Fine, sticky powder collects here at the bottom of a hopper, and vacuum draws it off sideways. Datum: centre of the underside.

- Funnel above: 28 mm throat; M36 x 1.5 internal thread from 28 to 46 mm, unscrewed by hand; a 1.5 mm gasket at its end, squeezed by a fifth.
- Post side (+x): 24 mm spacer, its face 25 mm from the axis; M6 stud at height 14, 3 mm dowel at 22.
- Front (−y): hose elbow, 8 mm body, M5 stud 4 mm long, at height 14; a silicone sleeve 2.5 x 4 x 3.2 mm, squeezed 0.4 mm, keeps powder off its thread.
- Rear: M3 for an earth lead, height 14.
- Below: 49 mm vibrator cup, two M3 on 19.5 mm radius at 45° and 225°.
- About 13 N hangs on the stud; 316 or inert plastic; 20 a year.

Sticky powder needs steep, smooth walls. The inside narrows from 28 mm at the throat to 11 mm over 31 mm of height, only 15° from upright, and ends in a small flat sump. The part is turned from 316 bar and polished.

The sump's floor is at 12 mm, and a 2.5 mm bore enters it at 14 mm, just above the floor. At its outer end the M5 hole has a flat floor at 6.8 mm, where the squeezed sleeve continues the bore past the thread.

The body is 56 mm across and 28 mm high. A flat 25 mm from the axis is then 25 mm wide, enough for the whole 24 mm spacer. The dowel beside the stud keeps the hopper from tipping. Two more flats, at 27 mm, seat the elbow and the earth lead.

The M36 spigot ends at 44.8 mm, which leaves 1.2 mm for the gasket.

The part in CadQuery (millimetres):

```python
"""Hopper base."""

import math
import cadquery as cq

UP = (0, 0, 1)
LEFT = (-1, 0, 0)
BACK = (0, 1, 0)
FRONT = (0, -1, 0)
PITCH = {3: 0.5, 5: 0.8, 6: 1, 36: 1.5}
RELIEF = {36: 2.5}  # width of a thread's relief groove
DRILL_POINT = 140
BREAK = 0.3  # lead-in chamfer of turned edges


def tap(d, depth):
    """(diameter, depth) of a thread and of its core hole."""
    return (d, depth), (d - PITCH[d], depth + 2 * PITCH[d])


def drill(mouth, way, *bores, seat=False):
    """The room of a hole, from (diameter, depth) pairs, with a drill point unless it ends in a flat floor."""
    corners, z = [(0, 0)], 0
    for d, depth in bores:
        corners += [(d / 2, z), (d / 2, depth)]
        z = depth
    point = 0 if seat else bores[-1][0] / 2 / math.tan(math.radians(DRILL_POINT / 2))
    corners.append((0, z + point))
    hole = cq.Workplane("XZ").polyline(corners).close().revolve(360, (0, 0, 0), (0, 1, 0))
    return cq.Workplane(obj=hole.val().moved(cq.Plane(mouth, normal=way).location))


LOCATOR = (3, 8)
TIGHT = -0.02
PIN_ROOM = 0.2

ELBOW_STUD, PORT_SEAL, PORT_SQUEEZE = 4, (2.5, 4, 3.2), 0.4  # in the powder's way a sleeve of the way's bore fills each tapped hole from the stud's tip to the floor

HOPPER_PORT_Z = 14
POWDER_BORE = PORT_SEAL[0]
BASE_D = 56
BASE_H = 28
THROAT_D, THROAT_Z, SUMP_D, SUMP_Z, BASE_FLAT, PORT_FLAT = 28, 46, 11, 12, 25, 27
GASKET = (THROAT_D + 0.4, 34, 1.5)
SQUEEZE = 0.2
SPIGOT_TOP = THROAT_Z - GASKET[2] * (1 - SQUEEZE)
BASE_THREAD = 36
RELIEF_D = round(BASE_THREAD - 1.4 * PITCH[BASE_THREAD], 1)
RELIEF_TOP = BASE_H + RELIEF[BASE_THREAD]
CUP_SCREW_R = 19.5 * math.cos(math.radians(45))
SPACER_PIN_R = 8

# turned body, with the thread's relief groove
base = (
    cq.Workplane("XZ")
    .polyline([
        (0, 0),
        (BASE_D / 2, 0),
        (BASE_D / 2, BASE_H),
        (RELIEF_D / 2, BASE_H),
        (RELIEF_D / 2, RELIEF_TOP),
        (BASE_THREAD / 2, RELIEF_TOP),
        (BASE_THREAD / 2, SPIGOT_TOP),
        (THROAT_D / 2, SPIGOT_TOP),
        (SUMP_D / 2, SUMP_Z + 2),
        (SUMP_D / 2, SUMP_Z),
        (0, SUMP_Z),
    ])
    .close()
    .revolve(360, (0, 0, 0), (0, 1, 0))
)
base = base.edges(cq.selectors.RadiusNthSelector(-1)).chamfer(BREAK)
base = base.faces(">Z").edges().chamfer(BREAK)

# flats
base = base.intersect(
    cq.Workplane("XY")
    .box(BASE_D + BASE_FLAT, 2 * PORT_FLAT, THROAT_Z, centered=(False, True, False))
    .translate((-BASE_D, 0, 0))
)

# spacer's pin and screw
base = base.cut(drill((BASE_FLAT, 0, HOPPER_PORT_Z + SPACER_PIN_R), LEFT,
                      (LOCATOR[0] + TIGHT, LOCATOR[1] / 2 + PIN_ROOM + 0.6)))
base = base.cut(drill((BASE_FLAT, 0, HOPPER_PORT_Z), LEFT, *tap(6, 10.5)))

# cup screws
for side in (1, -1):
    base = base.cut(drill((side * CUP_SCREW_R, side * CUP_SCREW_R, 0), UP, *tap(3, 8)))

# powder port
port = (0, -PORT_FLAT, HOPPER_PORT_Z)
stud_depth = ELBOW_STUD + PORT_SEAL[2] - PORT_SQUEEZE - 2 * PITCH[5]
base = base.cut(drill(port, BACK, *tap(5, stud_depth), seat=True))
base = base.cut(drill(port, BACK, (POWDER_BORE, PORT_FLAT - 4)))

# earth screw
base = base.cut(drill((0, PORT_FLAT, HOPPER_PORT_Z), FRONT, *tap(3, 6)))

result = base
```
